A stepper motor with a lead screw moves a slide on the load port's lift table. Design the bracket that stands it on the table. A second one hangs under the table.

The motor is 42 mm square. Its face has a pilot 22 mm across and 2 mm high, and four M3 threads, 5 mm deep, in a 31 mm square. Its axis runs 28 mm from the table, parallel to it. The table is 16 mm aluminium and extends 46 mm behind the motor's face. In front, the slide's nut comes within 14 mm of that face. A stop post stands beside the axis, its near side 36.5 mm away.

At stall the screw pushes or pulls with 0.4 N·m × 2π/0.004 m × 0.45 = 283 N, and the bracket takes all of it. It works in a cleanroom at 15 to 30 °C, near greased rails. We build 800 a year.

The screw's force acts 28 mm above the table and tries to fold the bracket at its bend. That sets the sheet. In 2.5 mm stainless 304, 70 mm wide, the foot at its first screw hole sees 283 × 26.75/(65.5 × 2.5²/6) = 111 MPa, about half the yield stress. In 1.5 mm it would pass 300 MPa and stay bent.

So it is a laser-cut angle with one bend, passivated. The 70 mm width also keeps 1.5 mm from the stop post.

The upright is 50 mm high and covers the motor's face. A 22.3 mm hole centres the pilot, which ends inside the sheet's thickness. Four 3.4 mm holes take the motor's screws.

The foot runs back under the motor for 42 mm, within the table's 46, so no foot stands in front, where the nut comes close. Its two M4 holes lie 28 mm to either side of the axis, one 14 and one 34 mm back. There the heads sit beside the motor and a key reaches them.

The model, in OpenSCAD:

```openscad
// Motor bracket.

$fn = 96;

SIDES = [-1, 1];
CLEAR_3 = 3.4;  // ISO 273 medium
CLEAR_4 = 4.5;
TABLE_T = 16;
TABLE_TOP = TABLE_T / 2;
SLIDE_AXIS_Z = 36;
STEPPER_HOLES = [for (a = SIDES, b = SIDES) [a * 15.5, b * 15.5]];
STEPPER_PILOT = 22;
STEPPER_FEET = [[28, -14], [-28, -34]];
MOTOR_BRACKET = [42, 70, 50];
MOTOR_BRACKET_T = 2.5;
eps = 0.01;

function arc(centre, r, from, to, steps = $fn / 4) =
    [for (k = [0:steps])
        let (a = from + (to - from) * k / steps)
        centre + r * [cos(a), sin(a)]];

// The section of the bent sheet, in (y, z).
module bent(foot, height, t) {
    centre = [-t, 2 * t];
    polygon(concat(
        [[-foot, 0]],
        arc(centre, 2 * t, -90, 0),
        [[t, height], [0, height]],
        arc(centre, t, 0, -90),
        [[-foot, t]]
    ));
}

// A hole along z through a sheet that lies on z = 0.
module drill(d, depth) {
    translate([0, 0, -eps])
        cylinder(d = d, h = depth + 2 * eps);
}

module motor_bracket() {
    foot = MOTOR_BRACKET[0];
    w = MOTOR_BRACKET[1];
    height = MOTOR_BRACKET[2];
    t = MOTOR_BRACKET_T;
    axis = SLIDE_AXIS_Z - TABLE_TOP;

    difference() {
        rotate([90, 0, 90])
            linear_extrude(height = w, center = true)
                bent(foot, height, t);

        translate([0, 0, axis])
            rotate([-90, 0, 0]) {
                drill(STEPPER_PILOT + 0.3, t);
                for (p = STEPPER_HOLES)
                    translate(p) drill(CLEAR_3, t);
            }

        for (p = STEPPER_FEET)
            translate(p) drill(CLEAR_4, t);
    }
}

motor_bracket();
```
